The right wall of a tracked robot's hull carries a driven wheel's motor and a free wheel. Datum: ground midway between the axles; y rearward, z up; mm.
- Gearmotor, inside, at y = 63, z = 36.9: boss 7, two M3 screws 17 apart on a level line.
- Free wheel's post, outside, at y = -63, z = 36.9: 6 pilot, shifting 1 rearward and 4 forward, clamped with 1,500 N. The track pulls 30 N, 23.5 out from the wall.
- Floor: 1.2 thick, underside z = 22, tabs 10 long at y = -70, -25, 20, 65. Its tail rises at 55° from y = 78, with a tab 32 up.
- Front plate: 1.5 thick, face y = -85, 10 tabs at z = 37 and 64.5.
- Windscreen: 1.5 thick, falling forward from y = -62.5, z = 110 at 35° from upright; 10 tabs 10 and 30 down.
- M3 accessories, 1 kg in all.
- Case: 240 long, 125 high. Yearly need: 300.

Everything meets this wall at right angles, so it can stay flat, and laser cutting places both axles and every tab opening in one set-up. I use 1.5 mm stainless 304, deburred by tumbling.

The motor gets a 7.3 mm hole for its boss and two of 3.4 mm for its screws. The post gets a slot 6.3 mm wide with 5 mm between its end centres, which gives the shift asked for. The clamped post holds 0.15 x 1,500 = 225 N by friction, against 30 N of track pull.

Tab openings are 0.3 mm longer than the tabs. The tail's has 0.6 mm, because a bend places that tab less exactly.

The outline follows the windscreen's slope to a nose 15 mm ahead of the front plate, so the wall's edge takes a bump before that plate does. Behind the cab it drops to a rail at z = 79, which keeps the bed easy to reach from above. Slots and holes of 3.2 mm take M3 accessories along the cab, rail and nose.

The part in build123d (millimetres):

```python
"""Right side. Lies flat, with the robot's y along x and its z along y; z = 0 is the wall's outer face."""

import math
from build123d import *

PITCH = 7.2  # pin to pin with the track pulled taut, and tooth to tooth
TEETH = 30
RUN_LINKS = 17  # in the upper run; the lower has one more, which makes 65 in a track
GROUSER_H = 2.5  # above the pin line
PITCH_R = PITCH / 2 / math.sin(math.pi / TEETH)
AXLE_Y = (RUN_LINKS + 0.5) * PITCH / 2
AXLE_Z = PITCH_R + GROUSER_H
SHEET = 1.5
FLOOR_T = 1.2
NOSE_Y, TAIL_Y = -100, 106
BELLY_Z, RAIL_Z, TOP_Z = 22, 79, 110
RAKE = 35  # of windscreen, nose and tail, from upright
SLOPE = math.tan(math.radians(RAKE))
BROW_Y = -62.5  # top edge of the windscreen
CAB_TOP_Y, CAB_FOOT_Y, RAIL_END_Y = 0.5, 9, 100
CHIN_Z = 37  # below it the nose falls back at 45 degrees
TAB_L = 10
TAB_PLAY = 0.3
M3_HOLE = 3.2  # accessory holes and slots, for M3 screws
M3_CLEAR = 3.4
CAB_WINDOW = [(-55, 104.5), (-19.5, 104.5), (-18.2, 100), (-42.5, 82), (-71, 82), (-73.3, 87), (-65.5, 98.7)]
PORTHOLE_AT, PORTHOLE_D = (-9.5, 91.4), 10.5
SIDE_HOLES = [(-58.2, 106.4), (-10.8, 106.4), (-72.5, 77), (2.3, 77)]
SIDE_SLOTS = [(-65.5, -4.5, 77), (-38.5, -5, 71), (11.5, 99.5, 74)]  # from, to, height
NOSE_SLOT_AT, NOSE_SLOT_L = (-93.5, 46), 22
SLACK_TRAVEL = 1  # of the idler post in its slot, inward from a new track's setting, to close the track
WEAR_TRAVEL = 4  # outward: over half a pitch, so that a link can come out before the slot ends
SCREEN_TABS = [10, 30]  # middles, down the slope
FRONT_Y = -85  # face of the front plate
FRONT_TOP_Z = 69.5
FRONT_TABS = [37, FRONT_TOP_Z - TAB_L / 2]
FLOOR_SIDE_TABS = [-70, -25, 20, 65]
FOLD_Y = 78  # where the undersides of floor and tail meet
TAIL_TAB = 32  # middle, up the slope
MOTOR_SCREW_SPAN = 17
BOSS_D = 7
PILOT_D = 6
SIN_RAKE, COS_RAKE = math.sin(math.radians(RAKE)), math.cos(math.radians(RAKE))


def corners(sketch, *points):
    """The corners of a sketch that lie nearest to these points."""
    return [sketch.vertices().sort_by_distance((*p, 0))[0] for p in points]


motor_y = AXLE_Y

nose_top = (NOSE_Y, TOP_Z - (BROW_Y - NOSE_Y) / SLOPE)
chin = (NOSE_Y, CHIN_Z)
tail_top = (TAIL_Y, RAIL_Z - (TAIL_Y - RAIL_END_Y) / SLOPE)
heel = (FOLD_Y + 5, BELLY_Z)
tail_foot = (TAIL_Y, BELLY_Z + (TAIL_Y - heel[0]) / SLOPE)
with BuildPart() as side:
    with BuildSketch() as outline:
        Polygon((NOSE_Y + CHIN_Z - BELLY_Z, BELLY_Z), heel, tail_foot, tail_top, (RAIL_END_Y, RAIL_Z), (CAB_FOOT_Y, RAIL_Z),
                (CAB_TOP_Y, TOP_Z), (BROW_Y, TOP_Z), nose_top, chin, align=None)
        fillet(corners(outline, nose_top, (CAB_FOOT_Y, RAIL_Z), (RAIL_END_Y, RAIL_Z), tail_top, tail_foot, heel), 5)
        fillet(corners(outline, chin), 10)
        fillet(corners(outline, (CAB_TOP_Y, TOP_Z)), 1)
        with BuildSketch(mode=Mode.SUBTRACT) as window:
            Polygon(*CAB_WINDOW[::-1], align=None)
            fillet(corners(window, CAB_WINDOW[0], CAB_WINDOW[3], CAB_WINDOW[6]), 5)
        with Locations(PORTHOLE_AT):
            Circle(PORTHOLE_D / 2, mode=Mode.SUBTRACT)
        with Locations(*SIDE_HOLES):
            Circle(M3_HOLE / 2, mode=Mode.SUBTRACT)
        for start, end, z in SIDE_SLOTS:
            with Locations(((start + end) / 2, z)):
                SlotOverall(end - start, M3_HOLE, mode=Mode.SUBTRACT)
        with Locations(NOSE_SLOT_AT):
            SlotOverall(NOSE_SLOT_L, M3_HOLE, rotation=90, mode=Mode.SUBTRACT)
        # notches and slots for the tabs of windscreen, floor, front plate and tail
        with Locations(*[(BROW_Y - s * SIN_RAKE, TOP_Z - s * COS_RAKE) for s in SCREEN_TABS]):
            Rectangle(2 * SHEET, TAB_L + TAB_PLAY, rotation=-RAKE, mode=Mode.SUBTRACT)
        with Locations(*[(y, BELLY_Z) for y in FLOOR_SIDE_TABS]):
            Rectangle(TAB_L + TAB_PLAY, 2 * FLOOR_T, mode=Mode.SUBTRACT)
        with Locations(*[(FRONT_Y + SHEET / 2, z) for z in FRONT_TABS]):
            Rectangle(SHEET + TAB_PLAY, TAB_L + TAB_PLAY, mode=Mode.SUBTRACT)
        with Locations(Location((FOLD_Y, BELLY_Z), -RAKE) * Pos(-FLOOR_T / 2, TAIL_TAB)):
            Rectangle(FLOOR_T + 2 * TAB_PLAY, TAB_L + 2 * TAB_PLAY, mode=Mode.SUBTRACT)  # twice the play: the tail is folded
        # 25 mm gearmotor face at one axle, the idler's tension slot at the other
        with Locations((motor_y, AXLE_Z)):
            Circle((BOSS_D + 0.3) / 2, mode=Mode.SUBTRACT)
            with GridLocations(MOTOR_SCREW_SPAN, 0, 2, 1):
                Circle(M3_CLEAR / 2, mode=Mode.SUBTRACT)
        with Locations((-motor_y - math.copysign(WEAR_TRAVEL - SLACK_TRAVEL, motor_y) / 2, AXLE_Z)):
            SlotCenterToCenter(SLACK_TRAVEL + WEAR_TRAVEL, PILOT_D + TAB_PLAY, mode=Mode.SUBTRACT)
    extrude(amount=SHEET)

result = side.part
```
